A robot's wrist body swings in a fork. On one side it needs a hollow pivot through which the last motor's leads pass. Distances are outward from the wrist's middle plane.

- Wrist body: seat of 40.03 mm diameter with its floor at 37.5 mm; four M4 tapped holes on a 31 mm circle
- Fork bearing: 40 x 52 x 7, inner ring from 44 to 51 mm
- A shim of 0.2 to 0.8 mm, picked at assembly, goes outside the inner ring to take up end play
- Leads: a bundle about 6 mm thick, which must be clipped to the pivot with an M4 screw off the axis
- Swing ±140°
- Radial load up to 2.5 kN
- Indoor use
- 1,500 wanted a year

Strength hardly matters here. 2.5 kN at 10 mm from the seat's floor bends a 40 mm tube with a 22 mm bore by about 4 MPa. Plain C45, turned and drilled, is enough, and the neighbours set most of the shape.

One 40 mm diameter serves both the wrist's seat and the bearing, so it is turned in one cut. It is 14 mm long, which leaves 0.5 mm for a middling shim beyond the bearing. A 43 mm collar, 3 mm thick, presses shim and inner ring toward the wrist when the four M4 screws are tightened.

The 22 mm bore leaves the leads loose on the axis. They don't twist in it, as the pivot turns with the wrist; their slack beyond the clip takes up the swing. The screws stand on a 31 mm circle, midway between bore and outside. On the same radius a tapped M4 hole takes the clip, so the leads turn with the wrist at this point.

CAD program (build123d, mm):

```python
"""J5 trunnion: the hollow pivot of J5, the axis on which the wrist swings.
z = 0 is the end on the seat's floor, 37.5 out from the wrist's middle plane; z points outward."""

from collections import namedtuple
from math import acos, cos, degrees, radians, sin, sqrt, tan
from build123d import *

X, Y, Z = (1, 0, 0), (0, 1, 0), (0, 0, 1)
LEAD = 0.6  # lead-in chamfer
DRILL_POINT = 140
PITCH = {3: 0.5, 4: 0.7, 5: 0.8, 6: 1, 8: 1.25, 10: 1.5, 12: 1.75, 16: 2}
CLEAR = {3: 3.4, 4: 4.5, 5: 5.5, 6: 6.6, 8: 9, 10: 11, 12: 13.5, 16: 18}
KEYWAY = {4: (2.5, 1.8), 5: (3, 2.3), 6: (3.5, 2.8)}  # DIN 6885: depth in the shaft, in the hub


def level(z):
    """The plane at height z; sketches on it read (x, y)."""
    return Plane.XY.offset(z)


def toward(way, at=(0, 0, 0), turn=0):
    """The place at a point whose z points that way."""
    across = Vector(Y if abs(way[0]) > 0.7 else X)
    return Plane(at, x_dir=Vector(way).cross(across).cross(Vector(way)), z_dir=way).location * Rot(0, 0, turn)


def polar(radius, angle, centre=(0, 0)):
    return centre[0] + radius * cos(radians(angle)), centre[1] + radius * sin(radians(angle))


def circle_of(radius, count, first=0, centre=(0, 0)):
    return [polar(radius, first + 360 * k / count, centre) for k in range(count)]


def on(plane, points):
    return [tuple(plane.from_local_coords(p)) for p in points]


def belt(circles, grow=0):
    """The outline that runs anticlockwise round circles (u, v, r); a negative r is a hollow."""
    rounds = [(Vector(u, v), r + grow) for u, v, r in circles]
    normals = []
    for (a, ra), (b, rb) in zip(rounds, rounds[1:] + rounds[:1]):
        along, lean = (b - a).normalized(), (ra - rb) / (b - a).length
        normals.append(along * lean + Vector(along.Y, -along.X) * sqrt(1 - lean * lean))
    edges = []
    for k, ((a, ra), (b, rb)) in enumerate(zip(rounds, rounds[1:] + rounds[:1])):
        come, go = normals[k - 1], normals[k]
        edges += [Edge.make_tangent_arc(a + come * ra, Vector(-come.Y, come.X), a + go * ra), Edge.make_line(a + go * ra, b + go * rb)]
    return Face(Wire(edges))


def prism(plane, circles, start, end, grow=0):
    return Solid.extrude(plane(start) * belt(circles, grow), plane(end).origin - plane(start).origin)


def turned(profile, place=Location()):
    """A body of revolution from corners (r, z[, fillet radius])."""
    with BuildPart() as body:
        with BuildSketch(Plane.XZ) as section:
            Polygon(*[p[:2] for p in profile], align=None)
            for r, z, *radius in profile:
                if radius:
                    fillet(section.vertices().sort_by_distance((r, z))[0], radius[0])
        revolve(axis=Axis.Z)
    return body.part.transform_shape(Matrix(place.wrapped.Transformation())) if place != Location() else body.part


def block(x, y, z):
    return Solid.make_box(x[1] - x[0], y[1] - y[0], z[1] - z[0], Plane((x[0], y[0], z[0])))


def stepped(outside, inside=(), edge=LEAD):
    """The corners (r, z) of a turned piece. outside, inside: (diameter, from, to[, a cone's last diameter]) in rising z; proud edges are chamfered."""
    def run(steps, out):
        points, ends = [], [(d, *cone) if cone else (d, d) for d, a, b, *cone in steps]
        for k, ((d, e), (_, a, b, *cone)) in enumerate(zip(ends, steps)):
            drop = [out * (own - ends[n][n < k]) / 2 if 0 <= n < len(steps) else 3 * edge for own, n in ((d, k - 1), (e, k + 1))]
            first, last = (min(edge, (b - a) / 4) if fall > 2 * edge and not cone else 0 for fall in drop)
            points += [(d / 2 - out * first, a), (d / 2, a + first), (e / 2, b - last), (e / 2 - out * last, b)]
        return list(dict.fromkeys(points))
    return run(outside, 1) + (run(inside, -1)[::-1] if inside else [(0, outside[-1][2]), (0, outside[0][1])])


Facing = namedtuple("Facing", "name way x y z")  # the box of stock that comes off
Pocket = namedtuple("Pocket", "name way plane circles floor top")
Ledge = namedtuple("Ledge", "name way plane circles floor top width")  # a flat round an island
Seat = namedtuple("Seat", "name way points d depth lead", defaults=[0])  # points on its floor; with a lead-in it is a fit
Bore = namedtuple("Bore", Seat._fields, defaults=[0])  # finishes a seat that was roughed from the other side
BackFace = namedtuple("BackFace", Pocket._fields)  # a flat under a wall, cut through a hole in its middle
Holes = namedtuple("Holes", "name way points d depth kind through pitch point", defaults=["drill", False, None, DRILL_POINT])  # points at the mouths


def drilling(holes):
    """The drill's diameter, and the depth to which it is full."""
    if holes.kind == "tap":
        pitch = holes.pitch or PITCH[holes.d]
        return holes.d - pitch, holes.depth + 2 * pitch
    return (round(holes.d) - 0.15, holes.depth + 0.6) if holes.kind == "ream" else (holes.d, holes.depth)


def cutters(feature):
    """The solids that a feature takes away."""
    if isinstance(feature, Facing):
        return [block(feature.x, feature.y, feature.z)]
    if isinstance(feature, (Pocket, BackFace)):
        return [prism(*feature[2:6])]
    if isinstance(feature, Ledge):
        return [prism(*feature[2:7]) - prism(*feature[2:6])]
    r, depth = feature.d / 2, feature.depth
    if isinstance(feature, (Seat, Bore)):
        profile = [(0, 0), (r, 0), *([(r, depth - feature.lead)] if feature.lead else []), (r + feature.lead, depth), (0, depth)]
    elif feature.through:
        profile = [(0, -depth), (r, -depth), (r, 0), (0, 0)]
    else:
        (drill, full), tapped = drilling(feature), feature.kind == "tap"
        tip = full + drill / 2 / tan(radians(feature.point / 2))
        profile = [(0, -tip), *([(drill / 2, -full), (drill / 2, -depth)] if tapped else []), (r, -depth if tapped else -full), (r, 0), (0, 0)]
    cutter = turned(profile)
    return [toward(feature.way, point) * cutter for point in feature.points]


def machine(*setups):
    """Cuts the features of each set-up from the part that is being built."""
    for setup in setups:
        for feature in setup:
            add(cutters(feature), mode=Mode.SUBTRACT, clean=False)


PIPE_BEARING = (40, 52, 7)
FAR_BEARING = 44
TRUNNION_FACE = 37.5
TRUNNION_SCREWS, TRUNNION_BORE, TRUNNION_CLIP = circle_of(15.5, 4, 45), 22, (-15.5, 0)
Round = namedtuple("Round", "outside inside", defaults=[()])  # steps (diameter, from, to)
PRESSURE_ANGLE = 20


def cut_teeth(gear, start=0):
    """Involute gaps; a tooth stands on +x."""
    pitch = gear.module * gear.teeth / 2
    base, root, top = pitch * cos(radians(PRESSURE_ANGLE)), pitch - 1.25 * gear.module, pitch + 1.1 * gear.module

    def flank(r):
        roll = [degrees(tan(a) - a) for a in (acos(min(base / r, 1)), radians(PRESSURE_ANGLE))]
        return polar(r, 90 / gear.teeth + degrees(gear.thin / (2 * pitch)) + roll[0] - roll[1])
    foot = max(base, root)
    curve = [flank(foot + (top - foot) * part) for part in (0, 0.12, 0.35, 0.65, 1)]
    with BuildSketch() as gap:
        with BuildLine():
            ThreePointArc(*curve[:3])
            ThreePointArc(*curve[2:])
            Line(flank(top), (top + gear.module, 0))
            Polyline(*[flank(foot)] * (foot > root), flank(root), (flank(root)[0], 0))
            mirror(about=Plane.XZ)
        make_face()
    cutter = Solid.extrude(gap.face(), (0, 0, gear.width))
    add([Pos(0, 0, start) * Rot(0, 0, 360 * (k + 0.5) / gear.teeth) * cutter for k in range(gear.teeth)], mode=Mode.SUBTRACT)


def cut_keyway(bore, key, start, end):
    add(block((0, bore / 2 + KEYWAY[key][1]), (-key / 2, key / 2), (start, end)), mode=Mode.SUBTRACT)


def turned_piece(shape, *setups, gear=None, start=0, key=0):
    with BuildPart() as piece:
        add(turned(stepped(*shape)))
        if gear:
            cut_teeth(gear, start)
        if key:
            cut_keyway(shape.inside[0][0], key, 0, gear.width)
        machine(*setups)
    return piece.part


TRUNNION_SHIM = 0.5  # picked at assembly, to take the end play out of J5
TRUNNION_JOURNAL = FAR_BEARING + PIPE_BEARING[2] + TRUNNION_SHIM - TRUNNION_FACE
TRUNNION_END = TRUNNION_JOURNAL + 3
TRUNNION = Round([(PIPE_BEARING[0], 0, TRUNNION_JOURNAL), (43, TRUNNION_JOURNAL, TRUNNION_END)], [(TRUNNION_BORE, 0, TRUNNION_END)])
TRUNNION_HOLES = [Holes("screws", Z, on(level(TRUNNION_END), TRUNNION_SCREWS), CLEAR[4], TRUNNION_END, through=True), Holes("wire clip", Z, on(level(TRUNNION_END), [TRUNNION_CLIP]), 4, 9, "tap")]

result = turned_piece(TRUNNION, TRUNNION_HOLES)
```
